We need 400,000 of these a year, two for each toy robot: a red disc in the middle of each ear.

The head is split into halves on a plane through the ear's axis, and they close round the cap. Measure outward along that axis from the cap's inner face. The head has a groove 18.1 across from -0.15 to 1.35, then a round opening 15.5 across. The ear's own face ends about 3 out, and the cap should stand proud of it as a button. Behind the groove a wall with a 12.6 hole backs the cap.

Nothing limits it outward. Because it stands proud, a child can grip it, so it must hold against 90 N straight out. It has no need to turn.

A coloured button that can't be pulled off is cheapest as one ABS moulding in red, with no paint and no fastener.

A flange 17.8 across and 1.2 thick sits in the head's groove; the button itself is 15.2 across and passes the 15.5 opening. The flange laps the opening's edge by 1.15. A pull of 90 N shears it over π x 15.2 x 1.2 = 57 mm², which is 1.6 MPa, far below what ABS bears.

The button ends 5.1 from the inner face, about 2 proud of the ear. Its end is domed, with a fine ring groove round the dome. It is hollow from behind, which leaves about 1.4 of wall at the side and the middle, so the visible face doesn't sink.

One flat on the flange lies 0.6 inside its round edge. The gate is there, so its stub stays clear of the groove and out of sight.

The model, in build123d:

```python
"""Ear cap."""

from functools import cache
from itertools import pairwise
from build123d import *

GATE_SINK = 0.6  # a gate lies so far under a face that seats or runs; its vestige stands 0.5 at most
ARC = "arc"  # marks a point that an outline passes smoothly
EAR_CAP_D, EAR_FLANGE_D, EAR_FLANGE_U, EAR_FLANGE, EAR_TIP_U, EAR_RING = 15.2, 17.8, 23.2, 1.2, 28.3, 5.4


def spun(*steps):
    """A solid of revolution about X from points (x, radius); its seam lies toward -Z."""
    outline = ((steps[0][0], 0), *steps, (steps[-1][0], 0))
    marks = [k for k, p in enumerate(outline) if len(p) == 2]
    points = [Vector(p[0], 0, -p[1]) for p in outline] * 2
    edges = [Edge.make_line(points[a], points[b]) if b == a + 1 else Edge.make_three_point_arc(*points[a:b + 1]) for a, b in pairwise([*marks, len(outline)])]
    return Solid.revolve(Face(Wire(edges)), 360, Axis.X)


def turned(*steps):
    """A solid of revolution about Z from points (z, radius)."""
    return spun(*steps).moved(Rot(0, -90, 0))


def shell(outside, inside):
    with BuildPart() as piece:
        add(outside)
        add(inside, mode=Mode.SUBTRACT)
    return piece.part


@cache
def ear_cap_halves():
    r, tip = EAR_CAP_D / 2, EAR_TIP_U - EAR_FLANGE_U
    ring_ = ((tip - 0.8, EAR_RING + 0.35), (tip - 1.1, EAR_RING + 0.2), (tip - 1.1, EAR_RING - 0.2), (tip - 0.6, EAR_RING - 0.4))
    outside = turned((0, EAR_FLANGE_D / 2), (EAR_FLANGE, EAR_FLANGE_D / 2), (EAR_FLANGE, r), (tip - 1.5, r - 0.05), (tip - 1.2, r - 0.6), *ring_, (tip - 0.15, EAR_RING / 2, ARC), (tip, 0.3))
    flat = Plane.YZ.offset(EAR_FLANGE_D / 2 - GATE_SINK)  # on the flange, for the gate
    return outside.split(flat, Keep.BOTTOM), turned((0, r - 1.4), (tip - 2.4, r - 1.5), (tip - 1.6, r / 2 - 0.4, ARC), (tip - 1.4, 0.3))


result = shell(*ear_cap_halves())
```
